- Inside the right foot of a conveyor stand, this piece holds a castor's threaded stem. It also adds weight low down, because motor and control box hang on the left: at least 1.8 kg each.
- Datum: the stem's axis, on the floor inside the foot tube.
- Foot tube: 22 mm wide and 52 mm high inside, corners rounded by up to R5, floor 4 mm thick. The floor has an 11 mm hole at the datum and a 6.6 mm hole 170 mm inboard.
- Castor: M10 stem, 25 mm long, from below. Its plate bears on the tube's flat underside, 17 mm wide.
- Room: the tube is free from 13 mm outboard to 249 mm inboard.
- Load: 750 N up at the wheel, 38 mm to the side of the stem.
- Two per machine, 200 a year.

A plain nut would hold the stem, but the foot also needs weight, so the nut becomes a bar that nearly fills the tube. Flat steel of 50 × 20 mm is a stock size and slides into the 52 × 22 mm space. Sawn to 255 mm, it weighs 1.9 kg and stops 2 mm short of the outboard limit and 5 mm short of the inboard one.

- **Chamfers:** 4 mm round the top and bottom faces. They lead the bar in and let it lie flat on the floor despite the tube's rounded corners.
- **Stem thread:** M10, 25 mm deep. The floor takes 4 mm of the stem, so 21 mm engages. The wheel's offset pulls the stem with 750 × (38 − 8.5) / 8.5 = 2.6 kN, only about 4 MPa of shear round that thread.
- **Second thread:** M6, 15 mm deep, 170 mm inboard. A screw there draws the long end down, so the bar cannot swing or rattle.

The bar is powder-coated against damp, with both threads plugged meanwhile: coated, they would not take stem and screw.

The part in build123d (millimetres):

```python
"""Castor bar."""

from functools import cache
from build123d import *

CORE = {4: 3.3, 5: 4.2, 6: 5, 8: 6.8, 10: 8.5, 20: 18.5}  # tapping drills
PITCH = {4: 0.7, 5: 0.8, 6: 1, 8: 1.25, 10: 1.5, 16: 2, 20: 1.5}  # M20 is a fine thread
CASTOR_Y = 270
STEM_D, STEM_L = 10, 25
CASTOR_BAR, CASTOR_BAR_END, CASTOR_BAR_SCREW_Y = (20, 255, 50), 11, 100  # the right castors' nuts; their 4 kg weigh against gearmotor and box
CASTOR_BAR_CHAMFER = 4  # leads them in, and clears the tube's inside corners
CASTOR_BAR_THREADS = ((0, STEM_D, STEM_L), (CASTOR_BAR_SCREW_Y - CASTOR_Y, 6, 15))  # place, size, depth
CUT = Mode.SUBTRACT


def facing(point, way, x_dir=None):
    """A place at point whose z axis runs along way."""
    return Plane(origin=point, z_dir=way, x_dir=x_dir).location


def blind_thread(d, depth, flat=False):
    """What drill and tap take out of a blind hole that runs from the origin toward -z."""
    drilled = depth + 2 * PITCH[d]
    with BuildPart() as hole:
        with BuildSketch(Plane.XZ):
            Polygon((0, 0), (0, -drilled - (0 if flat else 0.3 * CORE[d])), (CORE[d] / 2, -drilled), (CORE[d] / 2, -depth), (d / 2, -depth), (d / 2, 0), align=None)
        revolve(axis=Axis.Z)
    return hole.part


@cache
def make_castor_bar():
    """It lies in the foot tube, toward -y from the castor's stem. The stem and a screw draw it against the tube's floor."""
    with BuildPart() as bar:
        with Locations((0, CASTOR_BAR_END)):
            Box(*CASTOR_BAR, align=(Align.CENTER, Align.MAX, Align.MIN))
        chamfer(bar.edges().filter_by(Plane.XY), CASTOR_BAR_CHAMFER)
        for y, d, depth in CASTOR_BAR_THREADS:
            with Locations(facing((0, y, 0), (0, 0, -1))):
                add(blind_thread(d, depth), mode=CUT)
    return bar.part


result = make_castor_bar()
```
